A 30 g ducted quadcopter needs a base that carries everything, shields its propellers and survives 1.5 m falls; 100,000 are needed a year, from moulds with two side actions at most. Measured in mm from the floor under its centre, with y to the tail, four motors (6 across, 15 long, two 0.8 leads below) stand at x, y = ±23 with can tops at z = 19.6, and turn 31 mm propellers, whose blades lie between z = 22 and 26. A cell 17 wide, 6.5 high and 35 long slides in from the tail to y = -19, underside at z = 9.9, under a 3 mm foam pad. Its nose and the collar at its rear end are hard; behind the collar, at mid-height, a head 12 wide, 4.8 high and 3.5 long carries its connector. An 0.8 mm circuit board lies at z = 21.8 on four grommets (bore 2.4, lips 0.5) on the x and y axes, 14.5 from the centre, each held by a 1.2 x 5 tapping screw with a 4 mm washer head. The cover above has a 6 mm wide hook at each side, catching at x = ±22.3, z = 17.8; its nose stands at z = 19.7 and its tail at z = 25.6, over two 1.3 mm cell leads.

Falls and low mass point to one polypropylene moulding with walls of about 1 mm, because joints between ducts would be the first thing to break.

- **Ducts:** a 32.5 mm bore leaves about 0.8 mm at the blade tips. A rounded mouth ends in a 36 mm beaded lip, which takes the knocks.
- **Motors:** each sits in a stirrup that is also a leg. Ribs at 5.9 mm grip the can, barbs close over its shoulder, and slots at the sides let the leads out. A groove beside the inboard strut holds them.
- **Cell:** two straps carry it, fins stop its nose, and two sprung tongues rise 0.7 mm behind it. The beam that holds the pad lies between the straps seen from above, so the mould opens straight, without side actions.
- **Board:** 2.4 mm spigots pass through the grommets and end 1.6 mm above their posts, which sets the squeeze.
- **Cover:** open loops take its hooks, and a slotted block at the tail grips the cell leads.

CAD program (CadQuery, mm):

```python
"""Frame."""

import math
import cadquery as cq

DRAFT = 0.6  # degrees, on deep moulded walls
FRAME_DRAFT = 0.8
WALL = 1
SHELL = 1
PLAY = 0.1  # a side, between mouldings
LEAD_IN = 0.6  # on the canopy's tongues and hooks
ARM = 23
DUCT_BORE_R, DUCT_OUT_R, LIP_R = 16.25, 17.35, 18
DUCT_BOTTOM, THROAT_Z, FLARE_Z, LIP_Z, DUCT_TOP = 17.8, 19.4, 23.6, 25.15, 25.6
LIP_BEAD = 0.7
STRUT_ANGLE, STRUT_COUNT = 50, 3
STRUT_W, STRUT_ROOT, STRUT_TIP = 1.0, (19.1, 20.3), (18.8, 19.7)
SPINE_TOP = 20.8
CHANNEL_TOP, GROOVE_W, GROOVE_TOP = 19.6, 1.55, 18.7  # channel beside the inboard strut, which grips two leads
COLLAR_R, COLLAR_BOTTOM, COLLAR_TOP = 4.4, 16.8, 20.4
FOOT_R, STIRRUP_W = 4, 4
BORE_D, BORE_LEAD_IN, LEDGE_Z, LEDGE_GAP, LEDGE_W = 6.02, 0.3, 4.6, 4.6, 2
SEAT_D, SEAT_RIB_W, SEAT_RIB_H, SEAT_RIB_ANGLE = 5.9, 0.8, 1.2, 28  # crush ribs, a press fit for a 6 mm can
SEAT_BARB = 0.2  # on the collar's ribs, over the can's shoulder; they hold some 40 N, more than a propeller takes to pull off
BRIDGE_AT, SILL_Z, WINDOW_W = 20, 20.3, (8.6, 9.6)
POST_AT, POST_D, POST_TOP, BEAM_W = 14.5, 4.2, 21.4, 6.4
SPIGOT_D = 2.4  # passes through the grommet and stops the screw's washer head
PILOT_D = 0.95
CATCH_OUT, CATCH_W = 23.3, 8.4  # loops for the canopy's hooks
GRIP_Y, GRIP_Z = 17.7, 24.1  # a block in the rear window, which grips the cell's leads and keys the canopy
GRIP_W, GRIP_PITCH, GRIP_MOUTH = 1.1, 2.4, 0.3  # its two slots
CELL_H = 6.5
CELL_L = 35
CELL_FRONT = -19
CELL_BOTTOM = 9.9
RAIL_X, RAIL_END = 9.1, 10.1
STRAPS = {"front": (-8.4, 4, 1), "rear": (7.1, 6.6, 1.6)}  # y, width, thickness of the floor
RAMP_W, RAMP_L, RAMP_DROP = 12, 2.7, 1.2  # leads the cell's nose up onto the front strap
CELL_STOP_L, CELL_STOP_Z = 5, 14  # fins under the front rings, which meet the cell's hard nose
DETENT_IN, DETENT_W, DETENT_T, DETENT_H, DETENT_L = 3.4, (4.2, 2), 1.4, 0.7, 2.3  # spring tongues behind the cell's collar; width at root and tip
DETENT_RAMP = 50  # degrees: with the pad it holds the cell to a pull of some 15 N
KEEPER_W, KEEPER_Y, KEEPER_GAP = 4.4, (15.2, 17.6), 0.2  # over the cell's collar, which so can't ride over the tongues
PAD_L = 14
PAD_W = 4.8
PAD_R = 1
PAD_SEAT_Z, PAD_GRIP = 18.5, 0.4  # its pocket in the cross beam
MOTOR_D = 6
MOTOR_L = 15
MOTOR_TOP = LEDGE_Z + MOTOR_L
VISOR_Y = 18.9
VISOR_FOOT = SILL_Z - LEAD_IN
BOARD_T = 0.8
GROMMET_LIP = 0.5
GROMMET_SQUEEZE = 0.1
FLIGHT_Z = POST_TOP + GROMMET_LIP - GROMMET_SQUEEZE
SPIGOT_TOP = FLIGHT_Z + BOARD_T + GROMMET_LIP - GROMMET_SQUEEZE
CELL_WIRE = 1.3
TAPPING_D = 1.2


def lean(height, draft=DRAFT):
    """What the draft takes over a height."""
    return height * math.tan(math.radians(draft))


def prism(plane, points, reach, mirrored=False):
    """A flat polygon on a plane, extruded by reach to both sides; mirrored: the points give its right half."""
    if mirrored:
        points = [*points, *[(-a, b) for a, b in reversed(points)]]
    return cq.Workplane(plane).workplane(offset=-reach).polyline(points).close().extrude(2 * reach)


def turned(body, angle):
    """A body turned about the z axis."""
    return body.rotate((0, 0, 0), (0, 0, 1), angle)


def crush_rib(crest):
    """A rib of the motor's seat, along x; crest: the upper end of its gripping face, as radius and height."""
    top = crest[-1][1] + 2 * BORE_LEAD_IN
    side = [(COLLAR_R, top), (COLLAR_R, 0), (SEAT_D / 2, 0), *crest, (BORE_D / 2 + BORE_LEAD_IN, top)]
    section = [(SEAT_RIB_W / 2 + lean(top, FRAME_DRAFT), 0), (SEAT_RIB_W / 2, top)]
    return prism("XZ", side, SEAT_RIB_W).intersect(prism("YZ", section, COLLAR_R, True))


def motor_pocket():
    """The room for the can between its crush ribs and, below its ledge, for the leads."""
    r, seat = BORE_D / 2, SEAT_D / 2
    mouth = r + lean(COLLAR_TOP - FOOT_R)
    barbed = crush_rib([(seat, MOTOR_TOP - SEAT_BARB), (seat - SEAT_BARB, MOTOR_TOP), (seat - SEAT_BARB, MOTOR_TOP + PLAY)])
    plain = crush_rib([(seat, LEDGE_Z + SEAT_RIB_H)])
    pocket = (
        cq.Workplane("XZ")
        .moveTo(0, FOOT_R - r)
        .threePointArc((r * math.sqrt(0.5), FOOT_R - r * math.sqrt(0.5)), (r, FOOT_R))
        .lineTo(mouth, COLLAR_TOP - BORE_LEAD_IN)
        .lineTo(mouth + BORE_LEAD_IN, COLLAR_TOP)
        .lineTo(0, COLLAR_TOP)
        .close()
        .revolve(360, (0, 0, 0), (0, 1, 0))
    )
    spread = 2 * lean(LEDGE_Z, 2 * FRAME_DRAFT)
    ledges = (
        cq.Workplane("XY")
        .pushPoints([(0, -(LEDGE_GAP + r) / 2), (0, (LEDGE_GAP + r) / 2)])
        .rect(LEDGE_W + spread, r + spread)
        .extrude(LEDGE_Z, taper=2 * FRAME_DRAFT)
    )
    pocket = pocket.cut(ledges)
    # a barbed pair of ribs in the collar over each slot, and a plain pair at the foot of each leg
    for rib, turn in ((barbed, 0), (plain, 90)):
        for side in (turn, turn + 180):
            for angle in (side - SEAT_RIB_ANGLE, side + SEAT_RIB_ANGLE):
                pocket = pocket.cut(turned(rib, angle))
    return pocket


def duct():
    """One duct with its struts and motor holder, about the rotor's axis; the inboard strut lies along x."""
    crown_r = LIP_R - LIP_BEAD / 2
    leg_r = FOOT_R + lean(COLLAR_BOTTOM - FOOT_R)
    reach = DUCT_BORE_R + WALL / 2
    # stirrup with its round foot
    band = [(STIRRUP_W / 2 - lean(FOOT_R + 1), -1), (STIRRUP_W / 2 + lean(COLLAR_BOTTOM - FOOT_R), COLLAR_BOTTOM)]
    part = (
        cq.Workplane("XZ")
        .moveTo(0, 0)
        .threePointArc((FOOT_R * math.sqrt(0.5), FOOT_R - FOOT_R * math.sqrt(0.5)), (FOOT_R, FOOT_R))
        .lineTo(leg_r, COLLAR_BOTTOM)
        .lineTo(0, COLLAR_BOTTOM)
        .close()
        .revolve(360, (0, 0, 0), (0, 1, 0))
        .intersect(prism("XZ", band, COLLAR_R, True))
    )
    # collar
    collar = (
        cq.Workplane("XZ")
        .polyline([(0, COLLAR_BOTTOM), (COLLAR_R - lean(THROAT_Z - COLLAR_BOTTOM), COLLAR_BOTTOM), (COLLAR_R, THROAT_Z),
                   (COLLAR_R - lean(COLLAR_TOP - THROAT_Z), COLLAR_TOP), (0, COLLAR_TOP)])
        .close()
        .revolve(360, (0, 0, 0), (0, 1, 0))
    )
    part = part.union(collar)
    # inboard strut: a spine, and beside it the channel for the leads
    far, slim = GROOVE_W + 1.5 * WALL - PLAY, lean(CHANNEL_TOP - DUCT_BOTTOM, FRAME_DRAFT)
    channel = [(slim - WALL / 2, DUCT_BOTTOM), (far - slim, DUCT_BOTTOM), (far, CHANNEL_TOP), (-WALL / 2, CHANNEL_TOP)]
    part = part.union(cq.Workplane("YZ", origin=(MOTOR_D / 2, 0, 0)).polyline(channel).close().extrude(reach - MOTOR_D / 2))
    spine = [(MOTOR_D / 2, CHANNEL_TOP), (reach, CHANNEL_TOP), (reach, SPINE_TOP), (MOTOR_D / 2, STRUT_ROOT[1] - 0.1)]
    part = part.union(prism("XZ", spine, WALL / 2))
    # outer struts
    strut = prism("XZ", [(MOTOR_D / 2, STRUT_ROOT[0]), (reach, STRUT_TIP[0]), (reach, STRUT_TIP[1]), (MOTOR_D / 2, STRUT_ROOT[1])], STRUT_W / 2)
    for k in range(1, STRUT_COUNT):
        part = part.union(turned(strut, k * 360 / STRUT_COUNT))
    # ring with bell mouth and beaded lip
    ring = (
        cq.Workplane(cq.Plane(origin=(0, 0, 0), xDir=(-1, 0, 0), normal=(0, 1, 0)))
        .moveTo(DUCT_OUT_R - lean(FLARE_Z - DUCT_BOTTOM, FRAME_DRAFT), DUCT_BOTTOM)
        .lineTo(DUCT_OUT_R, FLARE_Z)
        .tangentArcPoint((LIP_R, DUCT_TOP - LIP_BEAD), relative=False)
        .lineTo(LIP_R, DUCT_TOP - LIP_BEAD / 2)
        .tangentArcPoint((crown_r, DUCT_TOP), relative=False)
        .spline([(DUCT_BORE_R + lean(FLARE_Z - THROAT_Z, FRAME_DRAFT), FLARE_Z)],
                tangents=[(-1, 0), (-lean(1, FRAME_DRAFT), -1)], includeCurrent=True)
        .lineTo(DUCT_BORE_R, THROAT_Z)
        .lineTo(DUCT_BORE_R + lean(THROAT_Z - DUCT_BOTTOM, FRAME_DRAFT), DUCT_BOTTOM)
        .close()
        .revolve(360, (0, 0, 0), (0, 1, 0))
    )
    groove = (
        cq.Workplane("XY")
        .box(LIP_R - COLLAR_R, GROOVE_W, 2, centered=(False, True, False))
        .translate((COLLAR_R + PLAY, (WALL + GROOVE_W) / 2, GROOVE_TOP - 2))
    )
    return part.union(ring).cut(motor_pocket()).cut(groove)


def window(length, floor):
    """The bridges' window, run through the middle of the craft along y."""
    side = [(WINDOW_W[0] / 2, floor), (WINDOW_W[0] / 2, SILL_Z), (WINDOW_W[1] / 2, DUCT_TOP)]
    return prism("XZ", side, length, True)


def web(start):
    """The section of a bridge or rail, which thickens toward the parting at the lips."""
    flare = lean(LIP_Z - DUCT_BOTTOM, FRAME_DRAFT)
    return [(start, DUCT_BOTTOM), (start + WALL, DUCT_BOTTOM), (start + WALL + flare, LIP_Z), (start - flare, LIP_Z)]


def board_bay(floor):
    """The room over the rails, between their raised ends."""
    reach = RAIL_X + WALL + 2 * PLAY
    side = [(RAIL_END, floor), (RAIL_END, SILL_Z), (RAIL_END + lean(DUCT_TOP - SILL_Z, FRAME_DRAFT), DUCT_TOP)]
    return prism("YZ", side, reach, True)


def strap_body(width, wall=0, floor=0):
    """A strap of the cradle as a full block; without wall and floor, the bay inside it."""
    bottom = CELL_BOTTOM - floor
    loop = [(RAIL_X + wall - lean(DUCT_BOTTOM - bottom), bottom), (RAIL_X + wall, DUCT_BOTTOM)]
    side = [(width / 2 - lean(DUCT_BOTTOM), 0), (width / 2, DUCT_BOTTOM)]
    body = prism("XZ", loop, width, True).edges("|Y").edges("<Z").fillet(WALL + wall)
    return body.intersect(prism("YZ", side, ARM, True))


def ramp_line():
    """The top of the front strap's floor and of the ramp behind it, as y and z."""
    y, width, _ = STRAPS["front"]
    return [(y, CELL_BOTTOM), (y + width / 2, CELL_BOTTOM), (y + width / 2 + RAMP_L, CELL_BOTTOM - RAMP_DROP)]


def cell_stop():
    """A fin that carries on the wall of the front right ring, down in front of the cell."""
    drop = DUCT_BOTTOM - CELL_STOP_Z
    slim = lean(drop, 2 * DRAFT)
    bore, wall = DUCT_BORE_R + lean(THROAT_Z - DUCT_BOTTOM, FRAME_DRAFT), DUCT_OUT_R - lean(FLARE_Z - DUCT_BOTTOM, FRAME_DRAFT)
    foot = cq.Vector(ARM, -ARM, CELL_STOP_Z)
    side = [(CELL_FRONT, DUCT_BOTTOM), (CELL_FRONT - slim, CELL_STOP_Z), (CELL_FRONT - WALL, CELL_STOP_Z), (CELL_FRONT - CELL_STOP_L, DUCT_BOTTOM)]
    return (
        cq.Workplane(obj=cq.Solid.makeCone(wall - slim, wall, drop, foot))
        .cut(cq.Workplane(obj=cq.Solid.makeCone(bore + slim, bore, drop, foot)))
        .intersect(prism("YZ", side, RAIL_X))
    )


def detent_plan():
    """The right tongue from above, from the middle of the rear strap to its tip."""
    y, width, _ = STRAPS["rear"]
    root, tip = DETENT_IN + DETENT_W[0], CELL_FRONT + CELL_L + PLAY + DETENT_L
    return [(DETENT_IN, y), (root, y), (root, y + width / 2), (DETENT_IN + DETENT_W[1], tip), (DETENT_IN, tip)]


def detent():
    """A spring tongue from the rear strap, with a ramp behind the cell's collar and a lead-in at its tip."""
    bottom, top, catch = CELL_BOTTOM - DETENT_T, CELL_BOTTOM + DETENT_H, CELL_FRONT + CELL_L + PLAY
    crest, root = catch + DETENT_H / math.tan(math.radians(DETENT_RAMP)), STRAPS["rear"][0]
    side = [(root, bottom), (catch + DETENT_L, bottom), (catch + DETENT_L, CELL_BOTTOM - PLAY), (crest + 0.2, top), (crest, top), (catch, CELL_BOTTOM), (root, CELL_BOTTOM)]
    return prism("YZ", side, RAIL_X).intersect(prism("XY", detent_plan(), DUCT_BOTTOM))


def lead_grip():
    """The block in the rear window. The cell's leads are pressed into its slots, and the canopy's tail then stands on it."""
    floor, mouth = GRIP_Z - CELL_WIRE / 2, DUCT_TOP - 2 * GRIP_MOUTH
    grip = (
        cq.Workplane("XY", origin=(0, (GRIP_Y + BRIDGE_AT) / 2, DUCT_BOTTOM))
        .rect(BEAM_W, BRIDGE_AT - GRIP_Y)
        .extrude(DUCT_TOP - DUCT_BOTTOM, taper=FRAME_DRAFT)
    )
    slot = prism("XZ", [(GRIP_W / 2 - lean(mouth - floor), floor), (GRIP_W / 2, mouth), (GRIP_W / 2 + GRIP_MOUTH, DUCT_TOP)], ARM, True)
    for x in (-GRIP_PITCH / 2, GRIP_PITCH / 2):
        grip = grip.cut(slot.translate((x, 0, 0)))
    return grip


base = cq.Workplane("XY", origin=(0, 0, DUCT_BOTTOM))

# bridges from duct to duct, each with a window
bridge = prism("YZ", web(BRIDGE_AT - WALL), ARM - DUCT_BORE_R)
centre = bridge
for turn in (90, 180, 270):
    centre = centre.union(turned(bridge, turn))
for turn in (0, 90):
    centre = centre.cut(turned(window(ARM, DUCT_BOTTOM), turn))

# rails, whose ends rise to the lips
for x in (RAIL_X, -RAIL_X - WALL):
    centre = centre.union(prism("XZ", web(x), ARM - DUCT_OUT_R / 2))
centre = centre.cut(board_bay(DUCT_BOTTOM))
slim = lean(SILL_Z - DUCT_BOTTOM, FRAME_DRAFT)
for x in (RAIL_X, -RAIL_X - WALL):
    centre = centre.union(prism("XZ", [(x, DUCT_BOTTOM), (x + WALL, DUCT_BOTTOM), (x + WALL - slim, SILL_Z), (x + slim, SILL_Z)], RAIL_END))

# the windows' sills
centre = centre.union(base.polarArray(BRIDGE_AT - WALL / 2, 0, 360, 4).rect(WALL, WINDOW_W[0]).extrude(SILL_Z - DUCT_BOTTOM))

# brackets of the board's posts, and ribs on which the canopy's front tongue stands
brackets = (
    cq.Workplane("XY", origin=(0, 0, DUCT_BOTTOM))
    .polarArray((BRIDGE_AT + POST_AT) / 2, 0, 360, 4)
    .rect(BRIDGE_AT - POST_AT, WALL)
    .extrude(VISOR_FOOT - DUCT_BOTTOM)
)
rib_x, rib_y = (BEAM_W - 1.6 * WALL) / 2, (SHELL - VISOR_Y - BRIDGE_AT) / 2
ribs = (
    cq.Workplane("XY", origin=(0, 0, DUCT_BOTTOM))
    .pushPoints([(-rib_x, rib_y), (rib_x, rib_y)])
    .rect(WALL, BRIDGE_AT - VISOR_Y + SHELL)
    .extrude(VISOR_FOOT - DUCT_BOTTOM)
)
centre = centre.union(brackets).union(ribs)

# cross beam over the cell, and the floors of the front and rear posts
beam = cq.Workplane("XY", origin=(0, 0, DUCT_BOTTOM)).rect(2 * BRIDGE_AT - WALL, BEAM_W).extrude(WALL, taper=FRAME_DRAFT)
floor_y = (POST_AT + BRIDGE_AT - PLAY) / 2
floors = (
    cq.Workplane("XY", origin=(0, 0, DUCT_BOTTOM))
    .pushPoints([(0, -floor_y), (0, floor_y)])
    .rect(BEAM_W, BRIDGE_AT - PLAY - POST_AT)
    .extrude(WALL, taper=FRAME_DRAFT)
)
pad_seat = (
    cq.Workplane("XY", origin=(0, 0, DUCT_BOTTOM))
    .rect(2 * RAIL_X + WALL, BEAM_W)
    .extrude(PAD_SEAT_Z + WALL - DUCT_BOTTOM, taper=FRAME_DRAFT)
)
centre = centre.union(beam).union(floors).union(pad_seat)
post = (
    cq.Workplane("XZ")
    .polyline([(0, DUCT_BOTTOM), (POST_D / 2 + lean(POST_TOP - DUCT_BOTTOM, FRAME_DRAFT), DUCT_BOTTOM), (POST_D / 2, POST_TOP),
               (SPIGOT_D / 2, POST_TOP), (SPIGOT_D / 2 - lean(SPIGOT_TOP - POST_TOP, FRAME_DRAFT), SPIGOT_TOP), (0, SPIGOT_TOP)])
    .close()
    .revolve(360, (0, 0, 0), (0, 1, 0))
    .faces(">Z")
    .edges()
    .chamfer(PLAY)
    .translate((POST_AT, 0, 0))
)
for turn in range(0, 360, 90):
    centre = centre.union(turned(post, turn))
centre = centre.union(lead_grip())
pad_pocket = (
    cq.Workplane("XY", origin=(0, 0, DUCT_BOTTOM))
    .rect(PAD_L - PAD_GRIP, PAD_W - PAD_GRIP)
    .extrude(PAD_SEAT_Z - DUCT_BOTTOM)
    .edges("|Z")
    .fillet(PAD_R)
)
centre = centre.cut(pad_pocket)
depth = SPIGOT_TOP - DUCT_BOTTOM
pilot = cq.Workplane(obj=cq.Solid.makeCone((PILOT_D - lean(depth)) / 2, (PILOT_D + lean(depth)) / 2, depth, cq.Vector(POST_AT, 0, DUCT_BOTTOM)))
tapping = cq.Workplane(obj=cq.Solid.makeCone(0, TAPPING_D / 2 + PLAY, TAPPING_D, cq.Vector(POST_AT, 0, SPIGOT_TOP - TAPPING_D)))
for turn in range(0, 360, 90):
    centre = centre.cut(turned(pilot, turn)).cut(turned(tapping, turn))

# loops for the canopy's hooks
catch_x = (BRIDGE_AT + CATCH_OUT - WALL) / 2
catches = [(-catch_x, 0), (catch_x, 0)]
loops = (
    cq.Workplane("XY", origin=(0, 0, DUCT_BOTTOM))
    .pushPoints(catches)
    .rect(CATCH_OUT - BRIDGE_AT + WALL, CATCH_W)
    .pushPoints(catches)
    .rect(CATCH_OUT - BRIDGE_AT - WALL, CATCH_W - 2 * WALL)
    .extrude(SILL_Z - DUCT_BOTTOM)
)
centre = centre.union(loops)

# straps of the cradle, the ramp onto the front one, and the detents behind the cell with their keeper
for y, width, floor in STRAPS.values():
    centre = centre.union(strap_body(width, WALL, floor).translate((0, y, 0)))
    centre = centre.cut(strap_body(width).translate((0, y, 0)))
centre = centre.union(prism("YZ", [*ramp_line(), *[(y, z - WALL) for y, z in reversed(ramp_line())]], RAMP_W / 2))
centre = centre.union(detent()).union(detent().mirror("YZ"))
keeper = CELL_BOTTOM + CELL_H + KEEPER_GAP
centre = centre.union(prism("YZ", [(KEEPER_Y[0], DUCT_BOTTOM), (KEEPER_Y[0], keeper), (KEEPER_Y[1], keeper), (BRIDGE_AT, DUCT_BOTTOM)], KEEPER_W / 2))
duct_room = (
    cq.Workplane("XY", origin=(0, 0, DUCT_BOTTOM))
    .rarray(2 * ARM, 2 * ARM, 2, 2)
    .circle(DUCT_OUT_R - 2 * PLAY)
    .extrude(DUCT_TOP)
)
centre = centre.cut(duct_room)

frame = turned(duct(), STRUT_ANGLE).translate((-ARM, -ARM, 0))
frame = frame.union(frame.mirror("YZ"))
frame = frame.union(frame.mirror("XZ"))
frame = frame.union(centre)
frame = frame.union(cell_stop()).union(cell_stop().mirror("YZ"))

result = frame
```
